Two opposite corners of a pallet shuttle need a removable cap over the chassis, 400 a year. In mm, x is from the shuttle's centre line, y from its middle, z above the rail.

- Side plate: outer face at x = 453. M8 threads at y = 546 and 587, z = 99; M5 at y = 633, z = 72. Its upper edge is at z = 150, and its lower edge is at z = 64 beyond y = 608.
- Top plate: upper face at z = 154, out to x = 443, with M8 threads at x = 417, y = 546 and 587. These also take hoisting eyes, so the cap must come off easily.
- A rib stands out from the side plate at y = 497 to 526, up to z = 128.
- A roller plate stands out at y = 514 to 575, its top at z = 80.
- The moving deck ends at y = 511.
- The end cover leaves an opening outboard of x = 396, up to y = 651.
- Stay below z = 164, screw heads included.

The cap lies on two faces at right angles, so it is one 3 mm steel sheet with a single bend. Five screws hold it: two M8 on top, two M8 and an M5 at the side. Its M8 holes are 9 mm, which takes up the error of the bend.

The top ends at z = 157, so low-headed screws stay well under the limit. It starts at y = 518, 7 from the deck, and leaves 2 to the end cover.

The side is cut around what stands out from the chassis. It passes 4 above the rib and 3 beside it, and runs 4 above the roller plate. Past that plate it drops to z = 62 and hides the side plate's lower edge.

Laser cutting gives this stepped outline without a die. The blank is tumbled, since hands meet its edges.

CAD program (CadQuery, mm):

```python
"""Right corner cap."""

import cadquery as cq

CLEAR = {3: 3.4, 4: 4.5, 5: 5.5, 6: 6.6, 8: 9, 10: 11, 12: 13.5}
DECK_X = 500
DECK_TOP = 164
SKIRT_Z = 130
PLATE_T = 10
WALL_X = 443
WALL_OUT = WALL_X + PLATE_T
PLATE_TOP = 154
COVER_R = 3
COVER_Y0 = 518
CAP_T, CAP_X, CAP_Y, CAP_LOW, CAP_STEP = 3, 398, 649, 62, 84
CAP_SCREW_X, CAP_SCREW_YS, CAP_SCREW_Z, CAP_SMALL_SCREW = 417, (546, 587), 99, (633, 72)

out, top = WALL_OUT + CAP_T, PLATE_TOP + CAP_T

# Folded sheet, with its two free top corners rounded
cap = (
    cq.Workplane("XZ", origin=(0, CAP_Y, 0))
    .polyline([
        (CAP_X, top), (out, top), (out, CAP_LOW),
        (WALL_OUT, CAP_LOW), (WALL_OUT, PLATE_TOP), (CAP_X, PLATE_TOP),
    ])
    .close()
    .extrude(CAP_Y - COVER_Y0)
    .edges("|Y and >X and >Z").fillet(COVER_R + CAP_T)
    .edges(cq.selectors.NearestToPointSelector((WALL_OUT, (COVER_Y0 + CAP_Y) / 2, PLATE_TOP))).fillet(COVER_R)
    .edges("|Z and <X and <Y").fillet(2)
    .edges("|Z and <X and >Y").fillet(20)
)

# Side outline: (y, z, corner radius) along the lower edge
corners = [
    (COVER_Y0, SKIRT_Z + 2, 2),
    (COVER_Y0 + 11, SKIRT_Z + 2, 3),
    (COVER_Y0 + 11, CAP_STEP, 2),
    (582, CAP_STEP, 6),
    (598, CAP_LOW, 14),
    (CAP_Y, CAP_LOW, 12),
]
side = (
    cq.Workplane("YZ")
    .polyline([(COVER_Y0, DECK_TOP), *((y, z) for y, z, _ in corners), (CAP_Y, DECK_TOP)])
    .close()
    .extrude(DECK_X)
)
for y, z, radius in corners:
    side = side.edges(cq.selectors.NearestToPointSelector((DECK_X / 2, y, z))).fillet(radius)
cap = cap.intersect(side)

# Screw holes
top_holes = (
    cq.Workplane("XY", origin=(0, 0, top))
    .pushPoints([(CAP_SCREW_X, y) for y in CAP_SCREW_YS])
    .circle(CLEAR[8] / 2)
    .extrude(-CAP_T)
)
side_holes = (
    cq.Workplane("YZ", origin=(WALL_OUT, 0, 0))
    .pushPoints([(y, CAP_SCREW_Z) for y in CAP_SCREW_YS])
    .circle(CLEAR[8] / 2)
    .extrude(CAP_T)
)
small_hole = (
    cq.Workplane("YZ", origin=(WALL_OUT, 0, 0))
    .pushPoints([CAP_SMALL_SCREW])
    .circle(6 / 2)
    .extrude(CAP_T)
)

result = cap.cut(top_holes).cut(side_holes).cut(small_hole)
```
